Children wire a toy car by twisting bare lead ends together. Each finished joint then needs covering so that it can't touch its neighbour.
- Joint: two leads side by side, 1.2 mm over their insulation, with their stripped ends twisted to 0.9 mm diameter over 8 mm. Both leads leave at the same end.
- Supply: 2 V at most, under 1 A.
- The cover goes on by hand after twisting, without heat, glue or tools, and comes off again for repairs.
- Two covered joints lie one above the other against a chassis rail, under one nylon tie; the pair may take up 10 mm of height.
- Four joints a car, 400,000 covers a year.

No heat is allowed, which rules out shrink tube, so a soft sleeve goes on loose and the tie makes it grip. Two leads side by side measure 2.4 mm, and a 2.5 mm bore slides over them by hand. With 0.1 mm to spare it can slide off as easily, until the tie is drawn tight. The tie belongs over the insulation, clear of the bare twist. Silicone is supple enough for a tie to squeeze, and insulates far beyond 2 V.

The length comes from the joint: 2 mm past the tip, 8 mm of bare twist and 12 mm over the insulation make 22 mm. At 4 mm outside diameter the wall is 0.75 mm, and two covers stack to 8 mm. The shape is a plain tube, so it is cut from extruded stock and needs no mould.

CAD program (CadQuery, mm):

```python
"""Joint cover."""

import cadquery as cq

TUBE_D, TUBE_BORE, TUBE_L = 4, 2.5, 22

result = (
    cq.Workplane("XY")
    .circle(TUBE_D / 2)
    .circle(TUBE_BORE / 2)
    .extrude(TUBE_L)
)
```
